Two rear arms of a folding quadcopter turn on this belly cover. Datum in mm: x right as seen from the front, y aft, z up from the floor under the rotors' centre. Its rim meets the shell at z 14.3: y −17 to 61, 36 to 39 wide, radius 10.5 round each pivot. Each arm's ring, 6.95 bore and 12 outside, sits at z 6.4 about (±22.6, 45.6), under 18 N from a washer; its 9.25 mm neck swings from 15° aft of sideways to 80° forward, and must stop there. A shell sleeve takes the pivot's top at z 15.3. Worst landing: 3.7 N up, 73 mm out. Thread-forming 1.7 screws from below reach the shell at both pivots and at (±12.5, −6), z 8.5. Two more, with 3.2 mm heads, pass right through the cover at (±10, 56) on their way up into the shell. The nose's camera unit plugs into the board's front edge, within x ±9 and above z 8.2, with the cover shut. Inside go a warm 19 × 40 board, centred at (0, 6), holes at (±7.2, 16), and an 8 mm square camera looking down at (0, 35). 200,000 a year.

The cover is a shallow ABS tub, moulded with its parting at the rim, so pivots, bosses and pocket all draw upward. Its wall is 1.2 mm and its lowest edges stay 1.9 mm over the floor.

Each pivot is a moulded post, 6.8 mm at its foot, which leaves the ring 0.15 mm of play. The shell's screw runs up through it. The landing bends it with 3.7 x 73 = 270 N mm; the hollow section has 28 mm³, so it sees about 10 MPa, well under ABS's yield. Four crossing ribs stiffen the floor below.

Round housings of 10.5 mm radius surround the hinges. The edges of their openings are the arms' stops, and a buttress backs the one that the open arm meets.

Two bosses and a rib carry the board. Eighteen slots, 1.3 mm wide, give it air. The camera drops into an 8.2 mm pocket over a 5 mm hole.

The part in FreeCAD (millimetres):

```python
"""Belly cover."""

import math
import FreeCAD as App
import Part
from FreeCAD import Vector

WALL = 1.2                      # shells
THIN = 1.1                      # the low wall by each hinge
DRAFT = 1
PIN_DRAFT = 0.6                 # bosses and ribs
SHELL_SCREW = dict(hole=1.9, sink=3.5, tube=5.8)    # 1.7 mm thread-forming screw
SMALL_SCREW = dict(pilot=1.1, boss=3.1)             # 1.4 mm thread-forming screw
ARM_LENGTH = 75
REAR_MOTOR = (95, 65, 2.2)      # z: the arm's underside
REAR_SWEEP = 15
REAR_FOLD = -95
NECK_HALF = 4.7
NECK_LOW, NECK_TOP = 4.2, 11.7
RING_D = 12
POST_D = 6.8
SLEEVE_LAP = 1.2
WASHER_SEAT = 9.7
WASHER_FITTED = 2.2
FLOOR = 14.3
BELLY = 2.5
CHEST = -17
HIP = 34
TAIL = 61
CHEST_HALF = 18
WAIST_HALF = 18.5
HIP_HALF = 19.55
TAIL_SCREW = (10, 56)
BELLY_SCREW, BELLY_SEAT = (12.5, -6), 7.3
LUG_R = 10.5                    # the rear hinge's housing covers the arm's wire exit at every angle
LUG_LOW = 3.1
LUG_TIE = (15, 9.5)             # inner face and top of the low wall that bridges the belly's side where that housing opens it
PLUG_WINDOW = (9, 8.2)          # half width and sill of the opening in the chest before the video board's sockets
VENT_X, VENT_WIDE, VENT_RUNS = (8.3, 10.8, 13.3), 1.3, [(-1, 13), (19, 34), (36, 46)]
BELLY_PANELS = [(-14, 10, 12.6), (22, 40, 11)]
VIDEO_AT = (0, 6, 7.6)
VIDEO_HOLES = [(-7.2, 16), (7.2, 16)]
DOWN_CAMERA_AT = 35
CAMERA_BASE = 8


def tan(degrees):
    return math.tan(math.radians(degrees))


def polar(radius, degrees):
    return radius * math.cos(math.radians(degrees)), radius * math.sin(math.radians(degrees))


def facing(at, degrees):
    """The floor's plane with its origin at a place, and its x turned that way."""
    return App.Placement(Vector(*at, 0), App.Rotation(Vector(0, 0, 1), degrees))


def pin(at, z0, z1, d, draft=0.0):
    """A round boss or core pin, d across at z0; it narrows toward z1 by the draft."""
    base, way, high = Vector(*at, z0), Vector(0, 0, math.copysign(1, z1 - z0)), abs(z1 - z0)
    if draft:
        return Part.makeCone(d / 2, d / 2 - high * tan(draft), high, base, way)
    return Part.makeCylinder(d / 2, high, base, way)


def oblong(x0, x1, y0, y1, r=0.0):
    return [(x0, y0, r), (x1, y0, r), (x1, y1, r), (x0, y1, r)]


def centred(x, y, wide, long, r=0.0):
    return oblong(x - wide / 2, x + wide / 2, y - long / 2, y + long / 2, r)


def both(half):
    """A whole outline from the corners of its right half, listed upward."""
    return [*half, *((-x, *rest) for x, *rest in reversed(half))]


def flipped(corners, side):
    return corners if side > 0 else [(-x, *rest) for x, *rest in reversed(corners)]


def outline(corners, z=0.0, inset=0.0, plane=App.Placement()):
    """A closed wire through anticlockwise corners (x, y, radius), moved inward by inset."""
    place = lambda p: plane.multVec(Vector(p.x, p.y, z))
    spots, turns = [Vector(c[0], c[1], 0) for c in corners], []
    for k, corner in enumerate(corners):
        a, b = spots[k] - spots[k - 1], spots[(k + 1) % len(spots)] - spots[k]
        a.normalize()
        b.normalize()
        inward = Vector(-a.y - b.y, a.x + b.x, 0)
        inward.normalize()
        bend = math.atan2(a.cross(b).z, a.dot(b))
        tip, hand = spots[k] + inward * (inset / math.cos(bend / 2)), math.copysign(1, bend)
        r = max(corner[2] - hand * inset, 0.15) if len(corner) > 2 and corner[2] else 0
        back = r * abs(math.tan(bend / 2))
        turns.append((tip - a * back, tip + inward * (hand * r * (1 / math.cos(bend / 2) - 1)), tip + b * back, r))
    edges = []
    for (start, middle, end, r), following in zip(turns, turns[1:] + turns[:1]):
        if r:
            edges.append(Part.Arc(place(start), place(middle), place(end)).toShape())
        if (following[0] - end).Length > 1e-6:
            edges.append(Part.LineSegment(place(end), place(following[0])).toShape())
    return Part.Wire(edges)


def stack(*levels, plane=App.Placement()):
    """A ruled solid through outlines, each given as (corners, height, inset)."""
    return Part.makeLoft([outline(*level, plane=plane) for level in levels], True, True)


def prism(corners, z0, z1, draft=0.0, inset=0.0, plane=App.Placement()):
    """An outline at z0, drawn out to z1; it narrows by the draft."""
    if not draft:
        return Part.Face(outline(corners, z0, inset, plane)).extrude(Vector(0, 0, z1 - z0))
    return stack((corners, z0, inset), (corners, z1, inset + abs(z1 - z0) * tan(draft)), plane=plane)


def slot(x, front, back, wide, z0, z1):
    """A round-ended slot along y."""
    r = wide / 2
    a, b = Vector(x - r, front + r, z0), Vector(x + r, front + r, z0)
    c, d = Vector(x + r, back - r, z0), Vector(x - r, back - r, z0)
    wire = Part.Wire([Part.Arc(a, Vector(x, front, z0), b).toShape(), Part.LineSegment(b, c).toShape(),
                      Part.Arc(c, Vector(x, back, z0), d).toShape(), Part.LineSegment(d, a).toShape()])
    return Part.Face(wire).extrude(Vector(0, 0, z1 - z0))


class Corner:
    """One of the two rear arms: where its hinge lies, and how it folds."""

    def __init__(self, side):
        x, y, self.z = REAR_MOTOR
        self.side = side
        self.heading, self.fold, motor = REAR_SWEEP if side > 0 else 180 - REAR_SWEEP, side * REAR_FOLD, (side * x, y)
        self.hand = math.copysign(1, self.fold)
        self.hinge = tuple(m - v for m, v in zip(motor, polar(ARM_LENGTH, self.heading)))
        self.opened = facing(self.hinge, self.heading)
        self.sill = self.z + NECK_LOW - 0.02
        self.post_top = self.z + WASHER_SEAT + WASHER_FITTED + SLEEVE_LAP


SIDES = (-1, 1)
REARS = [Corner(side) for side in SIDES]


def arm_window(corner, top):
    """What an arm's neck sweeps out of its housing; the two edges are the stops."""
    half, reach = NECK_HALF - NECK_LOW * tan(DRAFT) + 0.03, 15
    first, last = sorted((corner.heading, corner.heading + corner.fold))
    ways = [polar(half, first - 90), [a + b for a, b in zip(polar(half, first - 90), polar(reach, first))], polar(reach * 1.5, (first + last) / 2),
            [a + b for a, b in zip(polar(half, last + 90), polar(reach, last))], polar(half, last + 90), polar(1, (first + last) / 2 + 180)]
    return [prism([(corner.hinge[0] + x, corner.hinge[1] + y) for x, y in ways], corner.sill, top, -PIN_DRAFT), pin(corner.hinge, corner.sill, top, RING_D + 0.4, -PIN_DRAFT)]


def hinge_post(corner):
    """The journal that an arm's ring turns on, with a lead-in."""
    high = corner.post_top - corner.sill
    top = POST_D / 2 - high * tan(PIN_DRAFT)
    journal = Part.makeCone(POST_D / 2, top, high, Vector(*corner.hinge, corner.sill - 0.3))
    return journal.fuse(Part.makeCone(top, top - 0.3, 0.3, Vector(*corner.hinge, corner.post_top - 0.3)))


def behind_stop(corner, clear):
    return oblong(5.6, 12, *sorted((-corner.hand * (NECK_HALF + clear), -corner.hand * (NECK_HALF + 3))))


def hinge_buttress(corner, floor):
    """Backs the wall where the open arm stops on it."""
    return prism(behind_stop(corner, -1), corner.z + NECK_TOP, floor, -PIN_DRAFT, plane=corner.opened)


def sunk_screw(at, mouth, seat, end, size):
    """The well for a screw's head from its mouth to its seat, and the clearance hole on to the end."""
    return [pin(at, seat, mouth, size["sink"], -PIN_DRAFT), pin(at, seat, end, size["hole"])]


def lug(side, inner=CHEST_HALF - 2):
    x, y = REARS[1].hinge
    return flipped([(inner, y - LUG_R, 0), (x + LUG_R, y - LUG_R, LUG_R), (x + LUG_R, y + LUG_R, LUG_R), (inner, y + LUG_R, 0)], side)


def belly_body(wall=0.0, past=0.0):
    """The belly's tub, tail and two hinge housings; with wall, the room in them."""
    low, bevel = BELLY + wall, 5.5 + wall / 2
    tub, tail = both([(CHEST_HALF, CHEST, 1.5), (WAIST_HALF, HIP + 8, 0)]), oblong(-HIP_HALF, HIP_HALF, HIP, TAIL, 1.5)
    keel, heel = both([(CHEST_HALF, CHEST - 1, 4), (WAIST_HALF, HIP + 8, 0)]), oblong(-HIP_HALF, HIP_HALF, HIP, TAIL - 6, 5)
    return [stack((tub, FLOOR + past, wall), (tub, bevel, wall + 0.3), (keel, low, 2.6 + wall / 2)),
            stack((tail, FLOOR + past, wall), (tail, bevel + 4.5, wall + 0.2), (heel, low, 3.2 + wall / 2)),
            *(stack((lug(side, 12), FLOOR + past, wall), (lug(side, 12), LUG_LOW + 1.2 + wall, wall + 0.2), (lug(side, 12), LUG_LOW + wall, wall + 1)) for side in SIDES)]


def belly_notch():
    """Lets the camera unit's plugs reach the video board when the belly is shut."""
    half, sill = PLUG_WINDOW
    return prism(oblong(-half, half, CHEST - 1, CHEST + 2.5), FLOOR + 1, sill, DRAFT)


fronts = [(side * BELLY_SCREW[0], BELLY_SCREW[1]) for side in SIDES]
tub, *others = belly_body()
belly = tub.fuse(others).cut(belly_body(WALL, 1))
for front, back, wide in BELLY_PANELS:      # raised frames round the type plate and the downward camera
    middle = (front + back) / 2
    frame = prism(centred(0, middle, wide, back - front, 1.5), BELLY - 0.6, BELLY)
    belly = belly.fuse(frame.cut(prism(centred(0, middle, wide - 2, back - front - 2, 0.6), BELLY - 0.6, BELLY)))

# Hinge posts, screw wells, board bosses and the camera's pocket
for corner, housing in zip(REARS, belly_body(WALL / 2)[2:]):        # the open stop's buttress hooks behind the lower shell's wall
    heel, within = behind_stop(corner, 0.2), prism(lug(corner.side), LUG_LOW, FLOOR, inset=WALL - 0.2)
    hooks = [hinge_buttress(corner, LUG_LOW + 0.9).common(within), prism(heel, FLOOR, FLOOR - 1, -PIN_DRAFT, plane=corner.opened).common(within),
             prism(heel, FLOOR, FLOOR + 1.5, 4, plane=corner.opened).common(prism(lug(corner.side), FLOOR, FLOOR + 2, 3, WALL + 0.1))]
    belly = belly.fuse([solid for hook in hooks for solid in hook.Solids])
    ribs = [prism(centred(0, 0, 2 * LUG_R, 1), corner.sill - 0.35, LUG_LOW + 0.9, plane=facing(corner.hinge, angle)) for angle in (0, 45, 90, 135)]     # they stiffen the floor under the post
    room = prism(lug(corner.side, LUG_TIE[0] - 0.6), LUG_LOW, FLOOR, inset=WALL - 0.2)
    belly = belly.fuse([solid for rib in ribs for solid in rib.common(room).Solids])
    (x, top), front, back = LUG_TIE, corner.hinge[1] - LUG_R + 0.15, corner.hinge[1] + LUG_R - 0.15
    tie = [(x, front), (CHEST_HALF, front), (CHEST_HALF, front + THIN), (x + THIN, front + THIN), (x + THIN, back - THIN), (CHEST_HALF, back - THIN), (CHEST_HALF, back), (x, back)]
    belly = belly.fuse(prism(flipped(tie, corner.side), top, LUG_LOW, -PIN_DRAFT).common(housing).Solids)
belly = belly.fuse([
    *(pin(corner.hinge, corner.sill, LUG_LOW + 0.9, RING_D - 2.4, -DRAFT) for corner in REARS),
    *(pin(at, BELLY_SEAT + WALL, BELLY + 1, SHELL_SCREW["tube"] - 0.3, -PIN_DRAFT) for at in fronts),
    *(pin(at, VIDEO_AT[2], BELLY + 1, SMALL_SCREW["boss"], -DRAFT) for at in VIDEO_HOLES),
    prism(centred(0, VIDEO_AT[1] - 16.5, 14, 0.95), VIDEO_AT[2], BELLY + 1, -PIN_DRAFT),
    prism(centred(0, DOWN_CAMERA_AT, CAMERA_BASE + 2.4, CAMERA_BASE + 2.4, 1), 8, BELLY + 1, -DRAFT)])
for corner in REARS:
    belly = belly.cut(arm_window(corner, FLOOR + 2))
    belly = belly.fuse(hinge_post(corner))
    belly = belly.cut(sunk_screw(corner.hinge, 0, corner.post_top - WALL, corner.post_top + 1, SHELL_SCREW))
belly = belly.cut([
    *(part for at in fronts for part in sunk_screw(at, 0, BELLY_SEAT, FLOOR, SHELL_SCREW)),
    *(pin(at, BELLY + WALL, FLOOR, SMALL_SCREW["pilot"]) for at in VIDEO_HOLES),
    prism(centred(0, DOWN_CAMERA_AT, CAMERA_BASE + 0.2, CAMERA_BASE + 0.2), BELLY + WALL, 9, -PIN_DRAFT),
    pin((0, DOWN_CAMERA_AT), 0, 5, 5),
    *(pin((side * TAIL_SCREW[0], TAIL_SCREW[1]), 0, FLOOR, 4.2) for side in SIDES),
    belly_notch()])
belly = belly.cut([slot(side * x, front, back, VENT_WIDE, BELLY - 1, BELLY + 2)       # vents
                   for side in SIDES for x in VENT_X for front, back in VENT_RUNS])

result = belly.removeSplitter()
Part.show(result)
```
